We need 1,000 end caps a year for a small air gripper: the cap takes both hoses, holds two fixed pistons, stops two sliders and joins the base to a front shoulder. With x outward from the shoulder's end face, y back from the jaw face and z from mid-width, the shoulder's back is at y 4.9 (dowel 2.5 mm at y 2.8, z 1.5; M2.5 screws at y 2.8, z ±5.9), and the base's front is at y 17.8 and its end at x −2.5 between ears 21.6 apart (dowel at y 23, z 0; M2.5 screws at y 19.8, z ±2.9; air lines at y 26.5, z ±7.5). The piston feet, 7.98 mm with a flat 3 mm off axis (toward the front at z 6, toward the back at z −6), sit at x −2, y 11.3, z ±6, with M2 threads at z ±4.1 and air holes at z ±7.5; sliders stop at x −3.5, and each M5 port (studs to 4 mm) feeds its own side's piston and air line at 7 bar.

The distance between shoulder and base decides how freely the sliders run, so one land carries both: its edges at y 4.9 and 17.8 are milled together, 12.9 mm apart. The land stands 3.5 mm proud and is also the sliders' stop. Behind it a 2.5 mm tongue gives the air ways depth.

The material is 6061-T6 flat bar, milled on both faces, cross-drilled and anodised. Each piston seat is 8 mm across and 1.5 deep, with a flat that clocks the foot so that screw and air hole line up.

On each side one 2.3 mm drilling from the back edge joins port, piston and base line. It meets the port just below a 4 mm stud. Its mouth is reamed to 2.47 mm for a pressed 2.5 mm ball. Counterbores sink all six screw heads below the outer face.

CAD program (CadQuery, mm):

```python
"""Port cap. The upper port closes the jaws and the lower opens them. Each drilling meets its port below the fitting's stud."""

import math
import cadquery as cq

WIDTH = 24  # of the cap, as of base and shoulder
DEPTH = 29.8  # from the jaw face to the back
EDGE = 0.3
BORE_Y, LANE_Z = 11.3, 6
PITCH = {2: 0.4, 2.5: 0.45, 3: 0.5, 4: 0.7, 5: 0.8}
CLEARANCE = {2: 2.2, 2.5: 2.7}  # ISO 273, fine
MOUTH = 0.4  # a hole's chamfer, on the diameter
TAP_LEAD, RUN_OUT = 2, 1.6  # pitches: of unfinished thread at a tap's tip, and of core hole under it
REAM_STOCK, REAM_ROOM = 0.2, 0.6  # the drill is so much smaller and deeper than the reamer
HSS_POINT, CARBIDE_POINT = 118, 140
PIN_D = 2.5
PIN_FIT = 0.02  # all that the seats bear; every pin is also shut in at both ends
PIN_PRESS = round(PIN_D - PIN_FIT, 2)
CAP_SCREW = (2.5, 8, 4.5, 1.7)  # JIS B 1111 pan head
PISTON_SCREW = (2, 10, 3.5, 1.3)  # JIS B 1111 pan head
LAND_HEIGHT = 3.5  # the caps' stop land
BASE_FRONT = 17.8
TONGUE_HEIGHT, TONGUE_WIDTH = 2.5, 21.4  # each cap is thicker at its air ways, and reaches into the base between two ears
BASE_DOWEL = (23, 0)  # y, z
DOWEL_PRESSED = 3.5
SHOULDER_Y = 2.8
SHOULDER_THICKNESS = 4.2
SHOULDER_BACK = SHOULDER_Y + SHOULDER_THICKNESS / 2
SHOULDER_DOWEL_Z = 1.5
CAP_THICKNESS, CAP_EDGE, CAP_CORNER = 5.7, 0.4, 0.4
LAND_WIDTH, LAND_CORNER = WIDTH - 0.2, 1
REBATE_RADIUS = 1.3  # where the tongue leaves the land
CAP_DOWELS = [(-TONGUE_HEIGHT, *BASE_DOWEL), (0, SHOULDER_Y, SHOULDER_DOWEL_Z)]
SHOULDER_CAP_Z = 5.9
CAP_SCREWS = [(SHOULDER_Y, side * SHOULDER_CAP_Z) for side in (1, -1)]
BASE_SCREWS = [(19.8, side * 2.9) for side in (1, -1)]
CAP_COUNTERBORE, PISTON_COUNTERBORE = (4.9, 2), (3.9, 1.5)  # diameter, depth
COUNTERBORE_MOUTH = 0.2
PISTON_SCREW_Z = 4.1
PISTON_SCREWS = [(BORE_Y, side * PISTON_SCREW_Z) for side in (1, -1)]
PORT_THREAD, PORT_THREAD_DEPTH, PORT_MOUTH = 5, 4.5, 5.2  # M5 x 0.8 to ISO 16030: full thread for studs to 4 long
PORT_TAP_DEPTH = PORT_THREAD_DEPTH + TAP_LEAD * PITCH[PORT_THREAD]
PORT_DEPTH = PORT_TAP_DEPTH + RUN_OUT * PITCH[PORT_THREAD]
PORTS = [(26, side * 5.9) for side in (1, -1)]
AIR_Y = 26.5
AIR_Z = 7.5
FEED_D, DRILLING_D, OVERRUN = 1.3, 2.3, 0.2  # in the caps, 8 diameters deep at most; a drilling leaves stock for its seat's reamer
INNER_LEVEL = 0.4
DRILLING_Z = 8.3
DRILLING_END = BORE_Y + 0.4
PORT_PLUG_Z = 8.8
PLUG_D = 2.5
PLUG_SEAT_D, PLUG_SEAT_DEPTH, PLUG_MOUTH = PLUG_D - 0.03, 1.7, 2.7  # reamed
PISTON_SEAT_D, PISTON_SEAT_DEPTH, SEAT_CORNER, SEAT_RELIEF_D = 8, 1.5, 2.1, 2
SEAT_FLOOR = PISTON_SEAT_DEPTH - LAND_HEIGHT
PORT_CAP_DRILLINGS = [((INNER_LEVEL, DEPTH, side * PORT_PLUG_Z), (INNER_LEVEL, DRILLING_END, side * AIR_Z)) for side in (1, -1)]
PORT_CAP_FEEDS = [((x, y, side * z), INNER_LEVEL) for x, y, z in ((-TONGUE_HEIGHT, AIR_Y, DRILLING_Z), (SEAT_FLOOR, BORE_Y, AIR_Z)) for side in (1, -1)]
FOOT_FIT = 0.02
FOOT_FLAT = 3


def facing(normal, points, room):
    """The room of a hole at places on a face, with Z along its outward normal."""
    return cq.Workplane().newObject(
        [room.val().moved(cq.Plane(origin=point, normal=normal).location) for point in points]
    )


def cone_height(d, angle):
    return d / 2 / math.tan(math.radians(angle / 2))


def core_d(thread):
    return thread - PITCH[thread]


def turned(*profile):
    """A solid about Z from the corners (radius, z) of its section."""
    return cq.Workplane("XZ").polyline(profile).close().revolve(360, (0, 0), (0, 1))


def drilled(d, depth, point=HSS_POINT):
    """The room of a blind hole, from z = 0 downward."""
    return turned((0, 0), (0, -depth - cone_height(d, point)), (d / 2, -depth), (d / 2, 0))


def stepped(d, depth, pilot, pilot_depth, point, mouth, mouth_angle=90):
    """The room of a chamfered hole whose pilot drill runs on below it."""
    return turned((0, 0), (0, -pilot_depth - cone_height(pilot, point)), (pilot / 2, -pilot_depth), (pilot / 2, -depth),
                  (d / 2, -depth), (d / 2, -cone_height(mouth - d, mouth_angle)), (mouth / 2, 0))


def reamed(d, depth, point=CARBIDE_POINT):
    return stepped(d, depth, round(d, 1) - REAM_STOCK, depth + REAM_ROOM, point, round(d, 1) + MOUTH)


def counterbored(thread, d, depth):
    return stepped(d, depth, CLEARANCE[thread], CAP_THICKNESS + LAND_HEIGHT, CARBIDE_POINT, d + COUNTERBORE_MOUTH)


def drilling(mouth, end):
    """The room of an air drilling with its ball's seat, in its place."""
    way = cq.Vector(*mouth) - cq.Vector(*end)
    room = turned((0, EDGE), (0, -way.Length - cone_height(DRILLING_D, HSS_POINT)), (DRILLING_D / 2, -way.Length),
                  (DRILLING_D / 2, -PLUG_SEAT_DEPTH), (PLUG_SEAT_D / 2, -PLUG_SEAT_DEPTH),
                  (PLUG_SEAT_D / 2, (PLUG_SEAT_D - PLUG_MOUTH) / 2), (PLUG_MOUTH / 2 + EDGE, EDGE))
    return facing(way, [mouth], room)


def boss(back, height):
    """Land or tongue, before the tongue is narrowed."""
    return (
        cq.Workplane("YZ")
        .center((SHOULDER_BACK + back) / 2, 0)
        .rect(back - SHOULDER_BACK, LAND_WIDTH)
        .extrude(-height)
        .edges("|X and <Y")
        .chamfer(LAND_CORNER)
    )


def rebates(y):
    """What is cut from a cap's sides, down to the tongue, from y out through the back."""
    return (
        cq.Workplane("YZ")
        .pushPoints([(y - REBATE_RADIUS + DEPTH / 2, side * (TONGUE_WIDTH / 2 + 2 * REBATE_RADIUS)) for side in (1, -1)])
        .rect(DEPTH, 4 * REBATE_RADIUS)
        .extrude(-LAND_HEIGHT)
        .edges("|X")
        .fillet(REBATE_RADIUS)
    )


def seat_corners(side):
    """The ends (y, z) of the flat in that lane's piston seat."""
    flat = FOOT_FLAT + FOOT_FIT
    return [(BORE_Y - side * flat, side * LANE_Z + k * math.sqrt((PISTON_SEAT_D / 2) ** 2 - flat ** 2)) for k in (1, -1)]


def piston_seat(side):
    a, b = seat_corners(side)
    return (
        cq.Workplane("YZ", origin=(-LAND_HEIGHT, 0, 0))
        .moveTo(*a)
        .threePointArc((BORE_Y + side * PISTON_SEAT_D / 2, side * LANE_Z), b)
        .close()
        .extrude(PISTON_SEAT_DEPTH)
        .edges("|X")
        .fillet(SEAT_CORNER)
    )


def cap_body(drillings, feeds):
    """The cap without its ports. The land stops the sliders and seats the pistons. The base lies on its back edge
    and the shoulder on its front edge, so its width sets the slideways' play; a dowel holds each of them there."""
    cap = (
        cq.Workplane("YZ")
        .center(DEPTH / 2, 0)
        .rect(DEPTH, WIDTH)
        .extrude(CAP_THICKNESS)
        .edges("|X")
        .chamfer(CAP_CORNER)
        .faces(">X")
        .edges()
        .chamfer(CAP_EDGE)
    )
    cap = cap.union(boss(DEPTH, TONGUE_HEIGHT).union(boss(BASE_FRONT, LAND_HEIGHT)).cut(rebates(BASE_FRONT)))
    for side in (1, -1):
        cap = cap.cut(piston_seat(side))
    cap = cap.faces("<X").edges().chamfer(EDGE)
    cap = cap.cut(
        cq.Workplane("YZ", origin=(-LAND_HEIGHT, 0, 0))
        .pushPoints(seat_corners(1) + seat_corners(-1))
        .circle(SEAT_RELIEF_D / 2)
        .extrude(PISTON_SEAT_DEPTH)
    )
    cap = cap.cut(facing((-1, 0, 0), CAP_DOWELS, reamed(PIN_PRESS, DOWEL_PRESSED)))
    cap = cap.cut(facing((1, 0, 0), [(CAP_THICKNESS, y, z) for y, z in BASE_SCREWS + CAP_SCREWS],
                         counterbored(CAP_SCREW[0], *CAP_COUNTERBORE)))
    cap = cap.cut(facing((1, 0, 0), [(CAP_THICKNESS, y, z) for y, z in PISTON_SCREWS],
                         counterbored(PISTON_SCREW[0], *PISTON_COUNTERBORE)))
    for mouth, level in feeds:
        cap = cap.cut(facing((-1, 0, 0), [mouth], drilled(FEED_D, level - mouth[0] + OVERRUN, CARBIDE_POINT)))
    for mouth, end in drillings:
        cap = cap.cut(drilling(mouth, end))
    return cap


result = cap_body(PORT_CAP_DRILLINGS, PORT_CAP_FEEDS).cut(
    facing((1, 0, 0), [(CAP_THICKNESS, y, z) for y, z in PORTS],
           stepped(PORT_THREAD, PORT_TAP_DEPTH, core_d(PORT_THREAD), PORT_DEPTH, 180, PORT_MOUTH))
)
```
